- Job: carries the clamping force of a bolt that holds a drone's removable cage to an arm, past plastic parts that must not be squeezed.
- Datum: the arm's flat top, height 0.
- Above: a threaded insert, 4 mm outside and 3 inside, whose lower face must rest on the post at height 40 mm.
- Through it: an M3 bolt from below, tightened to about 1,000 N.
- Around it: two plastic lugs, 11 mm wide, at heights 0 to 2.5 and 35.1 to 37.6, bonded to the post; above 38, a pocket in the cage fitting. Their bores are made to suit.
- Wet, with vibration.
- 320 a year.

The awkward contact is at the top, where only a thin ring of insert meets the post. With a 3.2 mm bore that ring is 4.5 mm², and 1,000 N gives about 220 MPa. A usual 3.4 mm clearance hole would leave 3.5 mm² and 290 MPa, above the roughly 275 MPa yield of 6061-T6. So the bore is 3.2 mm, still free for an M3 bolt.

The outside is 6.35 mm, a stock bar size, which leaves over 2 mm of plastic each side in an 11 mm lug. The section is 23.6 mm², so the shank sees only 42 MPa.

Length is 40 mm, from arm to insert. Turning gives square ends and a plain through bore; 0.3 mm chamfers help the post into lugs and pocket. Aluminium keeps them light, and anodising protects them from the wet.

The part in build123d (millimetres):

```python
"""Corner post."""

from build123d import *

Z = Vector(0, 0, 1)
O = Vector()
UP = (Align.CENTER, Align.CENTER, Align.MIN)
CUT = Mode.SUBTRACT
ARM_Z = 114
ARM_T = 5
ARM_TOP = ARM_Z + ARM_T
POST_SEAT = 2
PLATE_T = 2.5
PLATE_Z = ARM_Z - PLATE_T
DECK_TOP = 157
DECK_T = 2
DECK_Z = DECK_TOP - DECK_T
SPACER_D = 6.35
SPACER_BORE = 3.2
BOARD_LIFT = 10
SPACER_CHAMFER = 0.3
GUARD_TOP = 157
BATTERY, BATTERY_Z, PAD_H, TRAY_T = (76, 98, 48), 55, 1, 3
TRAY_Z = BATTERY_Z + BATTERY[2] + PAD_H
SPACERS = {"Deck spacer": DECK_Z - ARM_TOP, "Corner post": GUARD_TOP + POST_SEAT - ARM_TOP, "Board standoff": BOARD_LIFT, "Stack spacer": BOARD_LIFT, "Tray sleeve": PLATE_Z - TRAY_Z - TRAY_T}


def barrel(start, way, d, a, b, mode=Mode.ADD):
    """A cylinder on the line through start, from a to b along way."""
    with Locations(Plane(start + way * a, z_dir=way)):
        Cylinder(d / 2, b - a, align=UP, mode=mode)


name = "Corner post"

with BuildPart() as part:
    Cylinder(SPACER_D / 2, SPACERS[name], align=UP)
    chamfer(part.edges().filter_by(GeomType.CIRCLE), SPACER_CHAMFER)
    barrel(O, Z, SPACER_BORE, 0, SPACERS[name], CUT)

result = part.part
```
